- Axle for three small carry pinions, stacked in the digit counter of a hand-held pipette. They turn on it freely, a quarter turn at a time.
- Heights, in mm, from the underside of the plastic bracket below the stack: bracket 0 to 2.1, pinions above it, upper shelf 25.15 to 27.6. Both ends can be supported.
- Holes in bracket, pinions and shelf will be sized to suit the pin. The pinions' hubs are Ø2.8 and need at least 0.7 of wall.
- It goes in last, from below, through a Ø2.6 hole in a lower shelf and then through the waiting pinions.
- It must not work loose when the pipette is knocked.
- Side load: 4.5 N mm on a digit ring of 5 mm pitch radius, so 0.9 N, anywhere between the supports.
- Tooth play is 0.14; bending should use little of it.
- Dry, 4 to 40 °C; 20,000 a year.

Stiffness and the pinions' thin hubs set the diameter between them. At Ø1.2, 0.9 N in the middle of the 23.05 mm span bends the pin by 0.9 × 23.05³ / (48 × 193,000 × 0.102) = 0.012 mm, small against 0.14 of tooth play. At Ø0.8 it would be 0.06. With 0.1 mm of running play the pinions' bores become Ø1.3, which leaves 0.75 mm of hub wall.

- The shank is 27.65 mm long and reaches through the upper shelf, so both ends are held.
- A Ø2 × 0.7 head stops against the bracket and sets the depth. It passes the Ø2.6 hole.
- The bracket's hole is to be 0.01 mm under the shank, for a press. The shelf's hole gets 0.1 mm of play, so only one end has to be forced in.
- That press alone won't keep every pin in: a moulded hole can vary by 0.02 mm either way, which leaves a plain shank up to 0.01 mm loose. So a straight knurl is rolled on the shank from 0.2 to 1.8 mm above the head, raised to Ø1.28, to bite into the bracket. Even in a Ø1.21 hole its ridges bite (1.28 − 1.21) / 2 = 0.035 mm deep. It ends short of the pinions.
- The top 0.3 mm tapers to Ø0.9 to find its way through the pinions.

Stainless wire is cold headed: the head takes 1.9 mm of wire, 1.6 diameters, and no bar is cut away.

CAD program (CadQuery, mm):

```python
"""Carry pin."""

import cadquery as cq

HIGH_SHELF_Z = 170.5
SHELF = 2.5
RING_Z = 146.3
HUB_Z = 1.25
BRACKET_Z = RING_Z + HUB_Z
BRACKET = 2.2
CARRY_PIN_D = 1.2
CARRY_HEAD_D = 2
CARRY_KNURL_D = 1.28
CARRY_KNURL_Z = 0.2
CARRY_KNURL = 1.6

top, r = HIGH_SHELF_Z + SHELF - BRACKET_Z + BRACKET, CARRY_PIN_D / 2

# Ridges of the rolled knurl, which bite into the bracket; the grooves between them are left out.
knurl = (
    cq.Workplane("XY", origin=(0, 0, CARRY_KNURL_Z))
    .polarArray(r - 0.02, 0, 360, 24)
    .polygon(4, CARRY_KNURL_D - 2 * r + 0.04)
    .extrude(CARRY_KNURL)
)

# Half section of the pin, from (radius, height) points.
result = (
    cq.Workplane("XZ")
    .polyline([
        (0, -0.7),
        (CARRY_HEAD_D / 2, -0.7),
        (CARRY_HEAD_D / 2, 0),
        (r, 0),
        (r, top - 0.3),
        (r - 0.15, top),
        (0, top),
    ])
    .close()
    .revolve(360, (0, 0, 0), (0, 1, 0))
    .union(knurl)
)
```
